The battery's carrying shell: underside (outer face y −125 mm), rear wall (z 0) and panel (z 705), open toward +y for cells. x, y from mid-case. 1,000 a year, dry rooms.

Hood, inside 477 wide and to y 123.5, M5: sides y −112, nine at 74 pitch, centred; sides y 0/±76 and lid x ±55/±205, z 15/690.

Welded cradle, 444 wide; 66 mm rails load at x ±103.5, from z 11.

Underside: feet M5, x ±207, z 30/352.5/675; tray M6, x ±44/±132, z 620.

Panel (x,y): handles M8 (±222,±77), 1,320 N each, nuts in 24×64×4 doublers welded beneath; terminals Ø20 (60/163,±60), M3 on 22 squares; display 115×73 (−59,47), M3 on 100×83; breaker 27×45 (−171,−10), entering at z 693.5, its lever 3.6 higher, brackets M4 ±21; earth M4 (−173,−93); button Ø12 (−57,−46).

Ports, y −81: x −50/2, 30×15.5; −24, 14×15.5; −80.5, 16.6×8; −110, 11.7×9.9; −126, 6×6. Board M3, 151×37 about (−60,−80). Lamps Ø3 (−136,−87), (−124.5,−95), (−116,−95), six at 5 pitch about (−92.5,−95).

The shell must carry cradle and handles, yet leave the cells open from one side. So underside, panel and rear wall are one folded blank of 2 mm S235, laser cut and bent. Everything on the panel stays in place when the hood comes off. Powder coating follows once the cradle is welded in.

Flanges and lips 25 mm wide take the hood's M5 clinch nuts. With the lower row 13 mm from the underside, an 8.7 mm nut sits 4.6 mm clear of the bend. The flanges are mitred, so they do not overlap at the corners.

The body is 476 mm wide, which leaves the hood 0.5 mm a side for coats and bending scatter.

The lips would block two things that go in from the open side. Two notches 70 mm wide let the 66 mm rails past. One of 34 × 18 mm lets the breaker in. A depth of 17 mm would clear its nose by 3.5 mm, but the lever, even when off, stands 3.6 mm above the nose and would catch the notch's edge by 0.1 mm. At 18 mm the lever clears by 0.9 mm, and the edge stays 3 mm, one and a half sheets, from the start of the bend.

The handles' doublers, 24 × 64 × 4 mm, are pieces of their own; the panel has the 10.5 mm holes above them.

The tray's M6 screws get 7.4 mm holes, because bends and welds lie between them and their threads.

The part in build123d (millimetres):

```python
"""Body. Rear wall, underside and panel from one blank, with the flanges and lips that the hood is screwed to."""

from itertools import pairwise
from build123d import *

UP = (Align.CENTER, Align.CENTER, Align.MIN)
X, Y, Z = Vector(1, 0, 0), Vector(0, 1, 0), Vector(0, 0, 1)
SIDES = (-1, 1)
CLEAR = {3: 3.4, 4: 4.5, 5: 5.5, 6: 6.6, 8: 9}
WIDE_CLEAR = {3: 3.6, 4: 5, 5: 6.4, 6: 7.4, 8: 10}  # across bends and welds
CLINCH_HOLE = {3: 4.2, 4: 5.4, 5: 6.4, 8: 10.5}
WIDTH, DEPTH, HEIGHT = 480, 250, 705
SHEET, HOOD_T = 2, 1.5  # a bend's inner radius is one thickness unless named
BEND = 2 * SHEET  # from a flange's outer face to the start of the flat
RELIEF = 1  # a flange ends so far short of the next bend
FLANGE, MITRE_GAP = 25, 2
HOOD_PLAY = 0.5  # a side: the two coats take 0.16 of it, the brake's scatter 0.3 at most
BODY_X = WIDTH / 2 - HOOD_T - HOOD_PLAY
UNDER_Y, LID_Y = -DEPTH / 2, DEPTH / 2
LIP_Y = LID_Y - HOOD_T
CEILING = HEIGHT - SHEET
LOWER_SCREW_Y, LOWER_SCREW_PITCH, LOWER_SCREWS = UNDER_Y + 13, 74, 9
END_SCREW_IN, END_SCREW_PITCH = 15, 76  # three along the panel
LID_SCREW_XS = (-205, -55, 55, 205)
REAR_NOTCH, BREAKER_NOTCH = 70, (34, 18)  # in the lips: rails and sensing boards go in at the rear, the breaker's nose and lever in front
EARTH_AT = (-173, -93)
FOOT_X, FOOT_IN = 207, 30
UNDER_SCREW_PITCH, UNDER_SCREW_Z = 88, 620
HANDLE_SCREW_IN, HANDLE_SCREW_PITCH = 18, 154
WALL_LINER_T = 0.5
CHANNEL = 176  # takes the longest cell, 174.7, between welded and coated walls
FRAME_W = 30
ROW_X = FRAME_W / 2 + WALL_LINER_T + CHANNEL / 2
MINUS_X, PLUS_X, TERMINAL_PITCH = 60, 163, 120
BASE_SCREW_PITCH = 22
SPIGOT_D = 20
DISPLAY_AT = (-59, 47)
DISPLAY_CUTOUT = (116, 74)
DISPLAY_SCREW_GRID = (100, 83)
BREAKER_AT = (-171, -10)
BREAKER_W = 27
BREAKER_NOSE = 45
BRACKET_SCREW_PITCH = 42
PORT_BOARD_AT = (-60, -80)
PORT_SCREW_GRID = (151, 37)
PORT_Y, LAMP_Y = -81, -95
JACK_PAIR = (30, 15.5, 16.5)
JACK_PAIR_XS = (-50, 2)
SERIAL_JACK, SERIAL_JACK_X = (14, 15.5, 16.5), -24
CONTACT_BLOCK = (16.6, 8, 18)
CONTACT_BLOCK_X = -80.5
ADDRESS = (11.7, 9.9, 16.5)
ADDRESS_X = -110
RESET = (6, 6, 3.5)
RESET_X = -126
STATUS_LAMPS, CHARGE_LAMP_X, CHARGE_LAMP_PITCH, CHARGE_LAMPS = [(-136, -87), (-124.5, LAMP_Y), (-116, LAMP_Y)], -92.5, 5, 6
BUTTON_AT = (-57, -46)
BUTTON_BARREL = 12


def spread(pitch, count, middle=0):
    """Evenly spaced values about a middle."""
    return [middle + (k - (count - 1) / 2) * pitch for k in range(count)]


def grid(middle, x_pitch, y_pitch, x_count=2, y_count=2):
    return [(x, y) for x in spread(x_pitch, x_count, middle[0]) for y in spread(y_pitch, y_count, middle[1])]


def seat(point, way=Z, across=None):
    """A place whose z points along way. Toward the lid, its y runs to the panel."""
    return Location(Plane(point, x_dir=across or (Y if way.X else -X if way.Y > 0 else X), z_dir=way))


def lifted(places, by):
    return [place * Pos(0, 0, by) for place in places]


def band(points, wide, radius=None):
    """A band of even width along a centre line: the section of folded sheet. The inner radius is its width unless given."""
    line, radius = [Vector(p) for p in points], radius or wide
    ways = [(b - a).normalized() for a, b in pairwise(line)]
    normals = [Z.cross(way) for way in ways]
    mitres = [(a + b) / (1 + a.dot(b)) for a, b in pairwise([normals[0], *normals, normals[-1]])]
    right, left = ([p + m * (side * wide / 2) for p, m in zip(line, mitres)] for side in SIDES)
    with BuildSketch() as section:
        Polygon(*right, *reversed(left), align=None)
        for k, (a, b) in enumerate(pairwise(ways), 1):
            inner, outer = (left[k], right[k]) if a.cross(b).Z > 0 else (right[k], left[k])
            fillet(section.vertices().sort_by_distance(inner)[0], radius)
            fillet(section.vertices().sort_by_distance(outer)[0], radius + wide)
    return section.sketch


def channel(wide, leg, thick, radius=None):
    """A folded U by its outer sizes: its back on the x axis, its legs toward +y."""
    half = (wide - thick) / 2
    return band([(-half, leg), (-half, thick / 2), (half, thick / 2), (half, leg)], thick, radius)


END_ZS = (END_SCREW_IN, HEIGHT - END_SCREW_IN)
SIDE_SCREWS = [(LOWER_SCREW_Y, z) for z in spread(LOWER_SCREW_PITCH, LOWER_SCREWS, HEIGHT / 2)] + [(y, z) for z in END_ZS for y in spread(END_SCREW_PITCH, 3)]
HOOD_SCREWS = [seat((s * WIDTH / 2, y, z), X * s) for s in SIDES for y, z in SIDE_SCREWS] + [seat((x, LID_Y, z), Y) for z in END_ZS for x in LID_SCREW_XS]
HOOD_SEATS = lifted(HOOD_SCREWS[:2 * len(SIDE_SCREWS)], -HOOD_T - HOOD_PLAY) + lifted(HOOD_SCREWS[2 * len(SIDE_SCREWS):], -HOOD_T)  # on the body
FEET = [seat((s * FOOT_X, UNDER_Y, z), -Y) for s in SIDES for z in (FOOT_IN, HEIGHT / 2, HEIGHT - FOOT_IN)]
UNDER_SCREWS = [seat((x, UNDER_Y, UNDER_SCREW_Z), -Y) for x in spread(UNDER_SCREW_PITCH, 4)]
HANDLES = [seat((s * WIDTH / 2, 0, HEIGHT), Z, X * -s) for s in SIDES]
HANDLE_HOLES = [place * Pos(HANDLE_SCREW_IN, y) for place in HANDLES for y in spread(HANDLE_SCREW_PITCH, 2)]
TERMINALS = [seat((x, y, HEIGHT)) for x in (MINUS_X, PLUS_X) for y in spread(TERMINAL_PITCH, 2)]
BASE_HOLES = grid((0, 0), BASE_SCREW_PITCH, BASE_SCREW_PITCH)
TERMINAL_HOLES = [place * Pos(hole) for place in TERMINALS for hole in BASE_HOLES]
EARTH = seat((*EARTH_AT, HEIGHT))
PORT_HOLES = grid(PORT_BOARD_AT, *PORT_SCREW_GRID)
JACKS = [*((x, JACK_PAIR) for x in JACK_PAIR_XS), (SERIAL_JACK_X, SERIAL_JACK)]
BRACKET_SCREWS = [seat((BREAKER_AT[0] + s * BRACKET_SCREW_PITCH / 2, BREAKER_AT[1], HEIGHT), Z, X * -s) for s in SIDES]


def port_openings():
    """What the interface plate and the panel under it leave open, in the panel's coordinates."""
    ports = [*JACKS, (CONTACT_BLOCK_X, CONTACT_BLOCK), (ADDRESS_X, ADDRESS), (RESET_X, RESET)]
    with BuildSketch() as openings:
        for x, (long, wide, _) in ports:
            with Locations((x, PORT_Y)):
                Rectangle(long + 1, wide + 1)
        with Locations(*STATUS_LAMPS, *PORT_HOLES):
            Circle(CLEAR[3] / 2)
        with Locations((CHARGE_LAMP_X, LAMP_Y)):
            SlotCenterToCenter((CHARGE_LAMPS - 1) * CHARGE_LAMP_PITCH, CLEAR[3])
        with Locations(BUTTON_AT):
            Circle(BUTTON_BARREL / 2 + 0.1)
    return openings.sketch


middle, flat_x = SHEET / 2, BODY_X - BEND
with BuildPart() as body:
    rear = [(LIP_Y - middle, FLANGE), (LIP_Y - middle, middle), (UNDER_Y + middle, middle)]
    extrude(Plane.YZ * band(rear + [(y, HEIGHT - z) for y, z in reversed(rear)], SHEET), amount=flat_x, both=True)

    # side flanges, mitred where they meet
    start = BEND + RELIEF
    flanges = channel(2 * BODY_X, FLANGE, SHEET)
    extrude(Pos(0, UNDER_Y, start) * flanges, amount=HEIGHT - 2 * start)
    for z, turn in ((0, 90), (HEIGHT, -90)):
        extrude(Pos(0, UNDER_Y + start, z) * Rot(turn, 0, 0) * flanges, amount=LIP_Y - UNDER_Y - 2 * start, dir=Y)
    with BuildSketch(Plane.YZ.offset(BODY_X - SHEET), Plane.YZ.offset(-BODY_X)):
        for z, way in ((0, 1), (HEIGHT, -1)):
            corner = [(BEND, start), (BEND, BEND), (start, BEND), (FLANGE + MITRE_GAP, FLANGE), (FLANGE, FLANGE + MITRE_GAP)]
            Polygon(*[(UNDER_Y + u, z + way * v) for u, v in corner][::way], align=None)
    extrude(amount=SHEET, mode=Mode.SUBTRACT)

    with Locations(*[(s * ROW_X, LIP_Y, 0) for s in SIDES]):
        Box(REAR_NOTCH, 2 * start, FLANGE, align=UP, mode=Mode.SUBTRACT)
    with BuildSketch(Plane.XZ.offset(-LIP_Y)):
        with Locations((BREAKER_AT[0], HEIGHT - FLANGE)):
            RectangleRounded(BREAKER_NOTCH[0], 2 * BREAKER_NOTCH[1], SHEET)
    extrude(amount=SHEET, mode=Mode.SUBTRACT)

    # the panel
    with BuildSketch(Plane.XY.offset(CEILING)):
        add(port_openings())
        with Locations(DISPLAY_AT):
            RectangleRounded(*DISPLAY_CUTOUT, 1)
            with GridLocations(*DISPLAY_SCREW_GRID, 2, 2):
                Circle(CLEAR[3] / 2)
        with Locations(BREAKER_AT):
            Rectangle(BREAKER_W + 1, BREAKER_NOSE + 1)  # window 46 for a modular device's nose
    extrude(amount=SHEET, mode=Mode.SUBTRACT)

    for places, across in (
        (TERMINALS, SPIGOT_D + 0.5),
        (TERMINAL_HOLES, CLINCH_HOLE[3]),
        ([EARTH], CLINCH_HOLE[4]),
        (HANDLE_HOLES, CLINCH_HOLE[8]),
        (HOOD_SEATS + FEET, CLINCH_HOLE[5]),
        (BRACKET_SCREWS, WIDE_CLEAR[4]),
        (UNDER_SCREWS, WIDE_CLEAR[6]),
    ):
        with Locations(*places):
            Hole(across / 2, SHEET)

result = body.part
```
